The control board of a bait boat hangs under the cabin roof, components down, inside a shallow box wall. Design what closes that box from below, so that drips and loose leads stay off the electronics while every plug can still be pulled. Datum: middle of the box wall's lower rim, z up, in mm.

- Box wall: 102 x 56 outside, 99 x 53 inside.
- Sockets hang down to z -7.4 in two rows at y ±18.5. They are up to 8.5 wide in y and lie within x ±37.5. Plugs in them end between z -11 and -13.4.
- The aerial's thin lead clips onto a U.FL socket on the radio module, at x -27, y 16.5; its plug ends at z -0.7.
- Screw bosses for ST2.2 end at z 0, at x ±56.5, y 0.
- Leads come up from below to each plug.
- Damp air, up to 50 °C inside the boat; no mechanical load beyond a lead's tug.
- One per boat, 30,000 boats a year.

A flat lid would hit the sockets, so the cover is a tray 12.5 mm deep. Its 1.5 mm floor leaves 3.6 mm under the tallest socket.

Two windows of 78 x 10.5 mm lie under the socket rows. They clear the widest socket by 1 mm on each side. The largest plugs stand 0.9 mm out of them; the smallest in the two rows end 1.5 mm inside and the aerial's plug 11.8 mm, so for a good grip the cover is unscrewed and slid down the leads. The floor between and around the windows still shields the board. The cover is a splash guard, not a seal; the hull keeps the water out.

With so little load, ABS with thin walls is enough. The sides are drafted and measure 102 x 56 mm at the rim, so they meet the box wall edge to edge. Rounded lower edges let the leads slide past.

Two ears, 2 mm thick, reach out to the bosses at x ±56.5, so two screws hold the cover without taking room from the board. The whole part, windows included, opens in one direction in the mould.

The part in CadQuery (millimetres):

```python
"""Board cover. The origin lies in the middle of its rim; the plugs reach their sockets through two windows."""

import math
import cadquery as cq

THIN = 2  # small mouldings
RIB = 1.5
THIN_CORNER_R = 1
DRAFT = 0.75
SMALL_CLEAR_D = 2.4
BOX_WINDOW = (78, 10.5)
BOARD_SIZE = (96, 50)
BOX_DEPTH = 12.5
BOX_EAR_X = 56.5
SOCKET_ROW = 18.5
SIDES = -1, 1


def tan(degrees):
    return math.tan(math.radians(degrees))


def pad(width, length, radius, root, tip, draft=DRAFT):
    """A drafted block with round corners: width x length at the height tip, larger toward root."""
    sections = [
        cq.Sketch()
        .rect(width + 2 * grow, length + 2 * grow)
        .vertices()
        .fillet(radius + grow)
        .moved(cq.Location(cq.Vector(0, 0, z)))
        for z, grow in ((tip, 0), (root, abs(tip - root) * tan(draft)))
    ]
    return cq.Workplane("XY").placeSketch(*sections).loft(ruled=True)


def rounded_tip(block, radius):
    """A block with the edges of its bottom rounded."""
    return block.faces("<Z").edges().fillet(radius)


BOX_SIZE = BOARD_SIZE[0] + 3, BOARD_SIZE[1] + 3

outside = rounded_tip(
    pad(BOX_SIZE[0] + 2 * RIB - 0.3, BOX_SIZE[1] + 2 * RIB - 0.3, 2 + RIB, 0, -BOX_DEPTH),
    THIN_CORNER_R + RIB,
)
ears = cq.Workplane("XY").slot2D(2 * BOX_EAR_X + 9, 9).extrude(-THIN)
inside = rounded_tip(
    pad(BOX_SIZE[0] - 0.3, BOX_SIZE[1] - 0.3, 2, 1, RIB - BOX_DEPTH),
    THIN_CORNER_R,
)
windows = (
    cq.Workplane("XY")
    .pushPoints([(0, side * SOCKET_ROW) for side in SIDES])
    .rect(*BOX_WINDOW)
    .extrude(-BOX_DEPTH)
    .edges("|Z")
    .fillet(1.5)
)
screw_holes = (
    cq.Workplane("XY")
    .pushPoints([(side * BOX_EAR_X, 0) for side in SIDES])
    .circle(SMALL_CLEAR_D / 2)
    .extrude(-BOX_DEPTH)
)

cover = outside.union(ears).cut(inside).cut(windows).cut(screw_holes)

result = cover
```
